Behind the back plate of a robot's trunk, a toothed belt runs over two pulleys, 31 mm across their flanges, and needs a cover that keeps fingers and cables out. Take the lower shaft's axis on the plate's rear face as datum: the upper shaft is 99 mm above it and may sit 1.5 mm higher once the belt is tight, both shafts end 20 mm behind the plate, and a shell closes the room at 24 mm. The plate has two M3 threads 58 mm up, 26 mm to either side, while the upper motor's lower screws stand 24.75 mm to either side at 74.25 mm, on washers 10 mm across and 1 mm thick that slide 2.5 mm down and 1.5 mm up. Ten are needed a year.

The room behind the plate is 24 mm and the shafts take 20, so the cover has to be a thin, close box. It is 22.4 mm deep with a 1.8 mm wall, which leaves 0.6 mm beyond the shaft ends.

Its outline follows the belt: a slot shape 40 mm wide with its round ends on the two shafts. The inside clears the pulley flanges by 2.7 mm, and by 1.2 mm at the top when the belt is at full tension.

The motor's washers reach just under the side walls. The rim is therefore cut back 1.5 mm over a height of 15 mm, so it bridges them over their whole travel and still lies flat elsewhere.

Two ears, 3 mm thick, take M3 screws outside the walls, where a hex key reaches them. Sintered nylon suits ten a year: box, ears and relief come out in one piece with no tool.

The part in CadQuery (millimetres):

```python
"""Belt guard. The lower shaft's axis is x = z = 0, and z points up; the plate's rear face lies at y = 98, and the guard stands on it toward +y."""

import math
import cadquery as cq


def sin(degrees):
    return math.sin(math.radians(degrees))


MOTOR_FLANGE, MOTOR_CIRCLE, MOTOR_SCREW = 60, 70, 5  # a belt's motor is screwed from the pulley's side, through slots
REDUCER_LENGTH = 44
EDGE_GAP = 0.5  # a piece that its dowels or screws place stands so far off the faces that it doesn't seat on
BELT_CENTRES = 99
BELT_SLACKEN = 2.5  # a motor slides in by so much, and its belt passes the pulleys' flanges
PLATE = 10
CRADLE_Y = 32
CRADLE_T = 12
SPINE_Y = CRADLE_Y + CRADLE_T + REDUCER_LENGTH
CLEARANCE = {2.5: 2.9, 3: 3.4, 4: 4.5, 5: 5.5, 6: 6.6, 8: 9}
WASHERS = {2.5: (2.7, 6, 0.5), 4: (4.3, 9, 0.8), 5: (5.3, 10, 1)}  # ISO 7089, under the heads that stand over slots: bore, outside, thickness
BOLT_SIZE, BOLT_GRIP = 3, 3
BOLT_X, BOLT_Z = 26, 58

r, deep, wall = 20, 22.4, 1.8
_, outside, thick = WASHERS[MOTOR_SCREW]

# the workplane's normal is -y, so negative depths run toward +y
guard = (
    cq.Workplane("XZ", origin=(0, SPINE_Y + PLATE, 0))
    .pushPoints([(0, BOLT_Z)])
    .slot2D(2 * BOLT_X + 11, 11)
    .extrude(-BOLT_GRIP)
    .pushPoints([(0, BELT_CENTRES / 2)])
    .slot2D(BELT_CENTRES + 2 * r, 2 * r, 90)
    .extrude(-deep)
    .pushPoints([(0, BELT_CENTRES / 2)])
    .slot2D(BELT_CENTRES + 2 * (r - wall), 2 * (r - wall), 90)
    .cutBlind(wall - deep)
    # the rim bridges the washers of the motor's lower screws, over their whole travel
    .pushPoints([(0, BELT_CENTRES - MOTOR_CIRCLE / 2 * sin(45))])
    .rect(MOTOR_FLANGE, outside + 2 * BELT_SLACKEN)
    .cutBlind(-thick - EDGE_GAP)
    .pushPoints([(x, BOLT_Z) for x in (-BOLT_X, BOLT_X)])
    .circle(CLEARANCE[BOLT_SIZE] / 2)
    .cutBlind(-BOLT_GRIP)
)

result = guard
```
